The beam joins two gantry plates 1,155 mm apart and is the track for a carriage on four 90 degree V-wheels, whose grooves run 3 mm in from the front face, above and below, with axles 112 mm apart. From mid-length, front face and underside (x, y, z), M6 end screws sit at y 7.5 and 47.5, z 9 and 76; M5 stop posts on the front at x ±528, z 18 and 67; M3 switch screws there at x 542.5 and 553.5, z 40; M4 tray screws on top at y 38, every 280.5 mm from the middle, five in all; and M4 cable clips behind at x 0, ±240 and ±480, z 40. A cutter, up to 172 mm below the beam's middle, pushes front to back with 94 N at work, when the beam's give may move it 0.15 mm, and with 188 N at a standstill; it works in wood dust, 1,000 a year.

The same section along 1,155 mm, with tracks on it, calls for an extrusion. I choose 6063-T6, 55 x 85 mm with 4 mm walls. As a plain tube its inertia is about 512,000 mm⁴, so 94 N at mid-span bends it 0.085 mm. Twist adds about 0.03 mm at the cutter, which keeps within 0.15 mm.

The V-ridges are part of the section: 90 degrees, and 3 mm high before their tips are rounded to 0.6 mm. No separate track has to be aligned.

Threads decide the local walls. The top thickens to 6 mm behind y 24 for the M4 tray screws, and the face to 7.5 mm near its upper and lower edges for the M5 stops. Each corner has a screw port, tapped M6 and 15 mm deep at the ends. The ports' slits open inward, so the outer tube stays closed against twist. After sawing, the ends are milled and the holes drilled and tapped.

The model, in FreeCAD:

```python
"""X beam."""

import math
import FreeCAD as App
import Part
from FreeCAD import Vector

RAIL_W, RAIL_H, RAIL_WALL = 55, 85, 4
RIDGE, RIDGE_TIP = 3, 0.6  # height of the 90 degree V-ridges, radius of their tips
PORT_Y, PORT_Z = 7.5, 9  # screw ports, from the faces
PORTS = [(y, z) for y in (PORT_Y, RAIL_W - PORT_Y) for z in (PORT_Z, RAIL_H - PORT_Z)]
PORT_CORE, PORT_BOSS, PORT_SLIT, PORT_THREAD = 5, 11, 2.5, 15  # open ports, tapped M6 at the ends
TOP_LAND, TOP_LAND_Y, FACE_LAND, FACE_LAND_Z = 6, 24, 7.5, 23  # the walls thicken inside to 1.5 d for M4 on top and M5 in the face
RAIL_IN = 514  # the rails' inner faces, from the middle
RAIL_OUT = RAIL_IN + RAIL_W
GAP = 8.5  # between a running face and its plate
BEAM_Z = 186
SIDE_X = RAIL_OUT + GAP  # the side plates' inner faces
BEAM_L = 2 * SIDE_X
POST_X = 528
POST_ZS = (204, 253)
POST_D = 10
TRAY_SCREW_Y, TRAY_SCREW_PITCH = 38, 280.5
TRAY_SCREW_XS = [k * TRAY_SCREW_PITCH for k in range(-2, 3)]
P_CLIP_XS = (-480, -240, 0, 240, 480)
P_CLIP_Z = 226
SWITCH_HOLES = (18, 29)
SWITCH_GAP = 1.5  # to its target at the hard stop
X_SWITCH_X, X_SWITCH_Z = POST_X - POST_D / 2 + SWITCH_GAP, 226
SIDES = (-1, 1)


def profile(corners):
    """A face in the YZ plane from its corners (y, z, radius)."""
    points = [Vector(0, y, z) for y, z, r in corners]
    ends, arcs = [], []
    for i, (y, z, r) in enumerate(corners):
        p = points[i]
        if r == 0:
            ends.append((p, p))
            arcs.append(None)
            continue
        u = (points[i - 1] - p).normalize()
        v = (points[(i + 1) % len(points)] - p).normalize()
        half = u.getAngle(v) / 2
        start = p + u * (r / math.tan(half))
        end = p + v * (r / math.tan(half))
        middle = p + (u + v).normalize() * (r / math.sin(half) - r)
        ends.append((start, end))
        arcs.append(Part.Arc(start, middle, end).toShape())
    edges = []
    for i, arc in enumerate(arcs):
        edges.append(Part.LineSegment(ends[i - 1][1], ends[i][0]).toShape())
        if arc:
            edges.append(arc)
    return Part.Face(Part.Wire(edges))


def rectangle(y, z, width, height, radius=0):
    """A rectangle in the YZ plane from its low corner, with rounded corners."""
    return profile([(y, z, radius), (y + width, z, radius), (y + width, z + height, radius), (y, z + height, radius)])


def port(y, z):
    """The core of a screw port with its slit towards the middle of the section."""
    r, h, end = PORT_CORE / 2, PORT_SLIT / 2, PORT_BOSS / 2 + 1
    x = math.sqrt(r**2 - h**2)
    core = Part.Arc(Vector(0, x, h), Vector(0, -r, 0), Vector(0, x, -h)).toShape()
    slit = Part.makePolygon([Vector(0, x, -h), Vector(0, end, -h), Vector(0, end, h), Vector(0, x, h)])
    face = Part.Face(Part.Wire([core] + slit.Edges))
    angle = math.degrees(math.atan2(math.copysign(1, RAIL_H / 2 - z), math.copysign(1, RAIL_W / 2 - y)))
    face.Placement = App.Placement(Vector(0, y, z), App.Rotation(Vector(1, 0, 0), angle))
    return face


def rail_section():
    """A hollow section with two V-ridges at its running face and an open screw port in each corner."""
    lands = []
    for y, z in PORTS:
        dy, dz = math.copysign(1, RAIL_W / 2 - y), math.copysign(1, RAIL_H / 2 - z)
        lands.append(rectangle(y - dy * PORT_BOSS / 2 - PORT_BOSS, z - dz * PORT_BOSS / 2 - PORT_BOSS, 2 * PORT_BOSS, 2 * PORT_BOSS, PORT_BOSS / 2))
    lands.append(rectangle(TOP_LAND_Y, RAIL_H - TOP_LAND, RAIL_W - TOP_LAND_Y, 2 * TOP_LAND, 1))
    for z in (0, RAIL_H):
        lands.append(rectangle(-FACE_LAND, z - FACE_LAND_Z, 2 * FACE_LAND, 2 * FACE_LAND_Z, 1))
    room = rectangle(RAIL_WALL, RAIL_WALL, RAIL_W - 2 * RAIL_WALL, RAIL_H - 2 * RAIL_WALL).cut(lands)
    section = profile([
        (0, 0, 0),
        (RIDGE, -RIDGE, RIDGE_TIP),
        (2 * RIDGE, 0, 0),
        (RAIL_W, 0, RIDGE_TIP),
        (RAIL_W, RAIL_H, RIDGE_TIP),
        (2 * RIDGE, RAIL_H, 0),
        (RIDGE, RAIL_H + RIDGE, RIDGE_TIP),
        (0, RAIL_H, 0),
    ])
    return section.cut([room] + [port(y, z) for y, z in PORTS]).Faces[0]


def extrusion(length):
    """A length of that section along x, with its ports tapped at both ends."""
    bar = rail_section().translated(Vector(-length / 2, 0, 0)).extrude(Vector(length, 0, 0))
    return bar.cut([Part.makeCylinder(6 / 2, PORT_THREAD, Vector(s * length / 2, y, z), Vector(-s, 0, 0)) for s in SIDES for y, z in PORTS])


BEAM_FACE_HOLES = {5: [(s * POST_X, z - BEAM_Z) for s in SIDES for z in POST_ZS], 3: [(X_SWITCH_X + h, X_SWITCH_Z - BEAM_Z) for h in SWITCH_HOLES]}
BEAM_BACK_HOLES = [(x, P_CLIP_Z - BEAM_Z) for x in P_CLIP_XS]

holes = [Part.makeCylinder(4 / 2, TOP_LAND + 1, Vector(x, TRAY_SCREW_Y, RAIL_H), Vector(0, 0, -1)) for x in TRAY_SCREW_XS]
for d, places in BEAM_FACE_HOLES.items():
    holes += [Part.makeCylinder(d / 2, FACE_LAND + 1, Vector(x, 0, z), Vector(0, 1, 0)) for x, z in places]
holes += [Part.makeCylinder(4 / 2, RAIL_WALL + 1, Vector(x, RAIL_W, z), Vector(0, -1, 0)) for x, z in BEAM_BACK_HOLES]

result = extrusion(BEAM_L).cut(holes)
Part.show(result)
```
